An IEC 63 B5 motor has to be joined to a worm gear reducer by a part that also holds the input seal and takes the worm's thrust. From the motor's face as datum, the motor brings a 140 mm flange, a 95 mm spigot 3 mm high and four M8 bolts on 115 mm at 45°; the reducer's housing has a machined face 19 mm behind, with a 55 H7 bore and metal for threads out to 38 mm radius, but only in six lugs 11 mm wide, one every 60° from the horizontal, and in that bore lies a bearing of 55 mm outside with a 0.5 mm shim whose face is at 25 mm. The worm's 30 mm seal track turns at 1,400 r/min in a 30 × 47 × 7 lip seal and can push towards the motor with 1,825 N; one spanner should tighten each motor bolt, a tight motor must come off without damage, and we need 20,000 a year.

Three things must share one axis here: motor, seal and bearing bore. I die cast the part in A380 and turn both sides.

- **Centring.** The rear spigot enters the same 55 mm bore as the bearing and ends at 25 mm, against the shim. An O-ring in its groove keeps oil in. The motor's spigot enters a 95 H8 recess.
- **Thrust.** Six M6 screws on 65 mm take 1,825 / 6 = 304 N each. Their heads sit 13 mm deep, clear of the motor, on 6 mm of metal.
- **Seal.** It is pressed in from the motor side against a shoulder, so it can be changed without removing the flange.
- **Motor bolts.** Hexagon pockets behind the 9 mm holes narrow to 13.3 mm and stop an M8 nut from turning.
- **Removal.** Two notches, 2 mm deep, take a lever.
- **Stiffness.** Six ribs run from the hub to the rim and rise along the die's pull.

The part in build123d (millimetres):

```python
"""Motor flange."""

from functools import cache
from math import radians, tan
from build123d import *

STOCK = 0.5
DRAFT = 1.5
RIB_T = 2.6
INPUT_FACE = -61
IN_BEARING = (30, 55, 13)
IN_SEAL = (30, 47, 7)
SHIM = (45, 55, 0.5)
GLAND_DEPTH = 1.5
GLAND_W = 2.7
GLAND_LAND = 1.8
LEAD_IN = 0.6
SEAL_ANGLE = 30
H8_BORE = 0.02
H7_SHAFT = -0.015
IN_SHOULDER = -41.5
IN_STOP = IN_SHOULDER - IN_BEARING[2]
MOTOR_FACE, FLANGE_D, RECESS_D, RECESS_DEPTH, MOTOR_CIRCLE, MOTOR_HOLE = -80, 140, 95, 4, 115, 9
RIM_T, BACK_T, DISH_FLOOR, DISH_R, SEAL_FACE, SEAL_BOSS_R, FLANGE_HUB_R = 8.5, 10.5, 13, 36, 12, 26, 37
SEAL_STOP, SEAL_STOP_R = SEAL_FACE + LEAD_IN + IN_SEAL[2], 21.5  # the seal is pressed to a shoulder
HEAD_ROOM_R, EJECTOR_CIRCLE, EJECTOR_R, EJECTOR_H, EJECTOR_TURN = 5.75, 57, 2, 0.4, 15
FLANGE_SEAT = INPUT_FACE - MOTOR_FACE
FLANGE_END = IN_STOP - SHIM[2] - MOTOR_FACE
CELL_IN, CELL_OUT, CELL_DEPTH, NODE_ANGLE, BOLT_BOSS_R, DOT_R = 51, 67, 6, 15, 11, 2.5
NUT_AF, NUT_FLOOR, NUT_DRAFT = 14.5, 5.5, 5.5  # the pockets close to 13.3, and stop an M8 nut from turning
NOTCH_W, NOTCH_DEPTH, BACK_RIB_R, DISH_RIB_R, DISH_RIB_TOP = 11.5, 2, 65, 43, 7
FLANGE_SCREWS, FLANGE_CIRCLE, FLANGE_HOLE = 6, 65, 6.6
MOTOR_HOLES = PolarLocations(MOTOR_CIRCLE / 2, 4, 45).locations
FLANGE_HOLES = PolarLocations(FLANGE_CIRCLE / 2, FLANGE_SCREWS).locations
BOTH, CUT = (-1, 1), Mode.SUBTRACT


def lean(depth, angle=DRAFT):
    return depth * tan(radians(angle))


def turned(*profile):
    """A solid about z through (radius, z) points; a third number rounds that corner."""
    with BuildPart() as part:
        with BuildSketch(Plane.XZ) as section:
            Polygon(*[p[:2] for p in profile], align=None)
            for r, z, blend in (p for p in profile if len(p) == 3):
                fillet(section.vertices().sort_by_distance((r, z, 0))[0], blend)
        revolve(axis=Axis.Z)
    return part.part


def boss(r, root, top, angle=DRAFT):
    """A drafted round along z, of radius r at its top."""
    return turned((0, root), (r + lean(abs(top - root), angle), root), (r, top), (0, top))


def drafted(plan, amount, angle=DRAFT, blend=0, corner=0):
    """A sketch extruded with walls that lean in; blend rounds its far edges, and corner its points."""
    solids = []
    for face in plan.sketch.faces():
        way = face.normal_at() * amount
        prism = Solid.extrude(Face(face.outer_wire().offset_2d(-corner).offset_2d(corner)) if corner else face, way)
        prism = prism.draft(prism.faces().filter_by(lambda wall: abs(wall.normal_at().dot(way)) < 1e-3), Plane(face.center(), z_dir=way), angle)
        solids.append(prism.fillet(blend, prism.faces().sort_by(Axis((0, 0, 0), way))[-1].edges()) if blend else prism)
    return solids


def ease(size=LEAD_IN, angle=SEAL_ANGLE):
    """Length of a lead-in along its axis."""
    return size / tan(radians(angle))


def seat(d, mouth, floor, angle=SEAL_ANGLE):
    """A bore along z with a lead-in at its mouth."""
    way = 1 if floor > mouth else -1
    return turned((0, mouth - way), (d / 2 + LEAD_IN, mouth - way), (d / 2 + LEAD_IN, mouth), (d / 2, mouth + way * ease(angle=angle)), (d / 2, floor), (0, floor))


def spigot_outline(d, face, end):
    """From the joint face to the end of a spigot, with an O-ring groove, that goes into a bore of diameter d."""
    r, floor, way = (d + H7_SHAFT) / 2, d / 2 - GLAND_DEPTH, 1 if end > face else -1
    near, far = end - way * (GLAND_LAND + GLAND_W), end - way * GLAND_LAND
    return [(r, face), (r, near), (floor, near), (floor, far), (r, far), (r, end - way * LEAD_IN), (r - LEAD_IN, end)]


def flange_ribs(turn, root, way, *edge):
    """Radial ribs that rise one way from root, trimmed to a revolved edge."""
    with BuildSketch(Plane.XY.offset(root)) as plan:
        with PolarLocations((edge[0][0] + edge[1][0]) / 2, FLANGE_SCREWS, turn):
            Rectangle(edge[1][0] - edge[0][0] + 2, RIB_T + 0.5)
    with BuildPart() as part:
        add(drafted(plan, way * (FLANGE_SEAT - RIM_T + 1), 3))
        add(turned(*edge), mode=Mode.INTERSECT)
    return part.part


def flange_cells():
    """The pockets between the lattice ribs of the motor face, and two notches for levering the motor off."""
    at = lambda radius, angle: Vector(radius, 0).rotate(Axis.Z, angle)
    with BuildSketch(Plane.XY.offset(-STOCK)) as cells:
        Circle(CELL_OUT)
        Circle(CELL_IN, mode=CUT)
        for quarter in range(0, 360, 90):
            for s in BOTH:
                node, bolt = at(CELL_OUT, quarter + s * NODE_ANGLE), at(MOTOR_CIRCLE / 2, quarter + s * 45)
                for start in (at(CELL_IN - 1, quarter), bolt):
                    SlotCenterPoint((start + node) / 2, node, RIB_T, mode=CUT)
                with Locations((node + bolt) / 2):
                    Circle(DOT_R, mode=CUT)
        with PolarLocations(CELL_IN + 0.5, 4):
            Circle(DOT_R, mode=CUT)
        with Locations(MOTOR_HOLES):
            Circle(BOLT_BOSS_R, mode=CUT)
    with BuildSketch(Plane.XY.offset(NOTCH_DEPTH)) as floor:
        Rectangle(FLANGE_D, NOTCH_W)
    with BuildSketch(Plane.XY.offset(NOTCH_DEPTH)) as notches:
        with GridLocations(2 * CELL_OUT, 0, 2, 1):
            Rectangle(FLANGE_D - 2 * CELL_OUT + 2, NOTCH_W)
    with BuildPart() as part:
        add(drafted(cells, CELL_DEPTH + STOCK, 3, corner=0.8))
        add(drafted(floor, CELL_DEPTH, -3), mode=CUT)
        add(drafted(notches, -NOTCH_DEPTH - STOCK, -3))
    return part.solids()


@cache
def flange_body():
    r, spigot, hub, end = FLANGE_D / 2, IN_BEARING[1] / 2 + STOCK, FLANGE_SEAT + STOCK, FLANGE_END + STOCK
    with BuildSketch(Plane.XY.offset(BACK_T + 1)) as nuts:
        with Locations(MOTOR_HOLES):
            RegularPolygon(NUT_AF / 2, 6, major_radius=False)
    with BuildPart() as part:
        add(turned((0, -STOCK), (r, -STOCK), (r - lean(RIM_T), RIM_T, 1.5), (RECESS_D / 2, BACK_T, 2), (FLANGE_HUB_R, FLANGE_SEAT - 0.5), (FLANGE_HUB_R - 0.1, hub), (spigot + 0.2, hub), (spigot, end), (0, end)))
        add(flange_ribs(0, RIM_T - 1, 1, (FLANGE_HUB_R, RIM_T), (BACK_RIB_R, RIM_T), (FLANGE_HUB_R, FLANGE_SEAT - 0.5)))
        add(drafted(nuts, NUT_FLOOR - BACK_T - 1, NUT_DRAFT), mode=CUT)
    return part.part


@cache
def flange_core():
    """What is hollow on the motor side: the ribbed dish with its screw seats and ejector pads, the seal's hole and the lattice."""
    recess, bore, step, end = RECESS_D / 2 - STOCK, IN_SEAL[1] / 2 - STOCK, SEAL_STOP - STOCK, FLANGE_END + STOCK
    with BuildPart() as part:
        add(turned((0, -STOCK), (recess, -STOCK), (recess - 0.2, RECESS_DEPTH + 0.5), (DISH_R, DISH_FLOOR, 1), (SEAL_BOSS_R + 0.2, DISH_FLOOR), (SEAL_BOSS_R, SEAL_FACE - STOCK),
                   (bore, SEAL_FACE - STOCK), (bore - lean(step - SEAL_FACE), step), (SEAL_STOP_R, step), (SEAL_STOP_R - lean(end - step), end), (0, end)))
        with Locations(FLANGE_HOLES):
            add(boss(HEAD_ROOM_R, RECESS_DEPTH, DISH_FLOOR, 3))
        add(flange_ribs(180 / FLANGE_SCREWS, DISH_FLOOR + 1, -1, (SEAL_BOSS_R + 1, DISH_FLOOR), (DISH_RIB_R + 2, DISH_FLOOR), (DISH_RIB_R + 2, DISH_RIB_TOP)), mode=CUT)
        with PolarLocations(EJECTOR_CIRCLE / 2, FLANGE_SCREWS, EJECTOR_TURN):
            add(boss(EJECTOR_R, DISH_FLOOR + 1, DISH_FLOOR - EJECTOR_H, 5), mode=CUT)
    return [*part.solids(), *flange_cells()]


out, end = FLANGE_HUB_R + 1, FLANGE_END + 1
with BuildPart() as part:
    add(flange_body())
    add(flange_core(), mode=CUT)
    add([boss(FLANGE_D, -1, 0, 0), seat(RECESS_D + H8_BORE, 0, RECESS_DEPTH, 45), boss(SEAL_BOSS_R + 0.5, SEAL_FACE - 1, SEAL_FACE, 0), seat(IN_SEAL[1], SEAL_FACE, SEAL_STOP),
         turned((0, end), (out, end), (out, FLANGE_SEAT), *spigot_outline(IN_BEARING[1], FLANGE_SEAT, FLANGE_END), (0, FLANGE_END)),
         *[hole * boss(d / 2, -1, end, 0) for holes, d in ((MOTOR_HOLES, MOTOR_HOLE), (FLANGE_HOLES, FLANGE_HOLE)) for hole in holes]], mode=CUT)

result = part.part
```
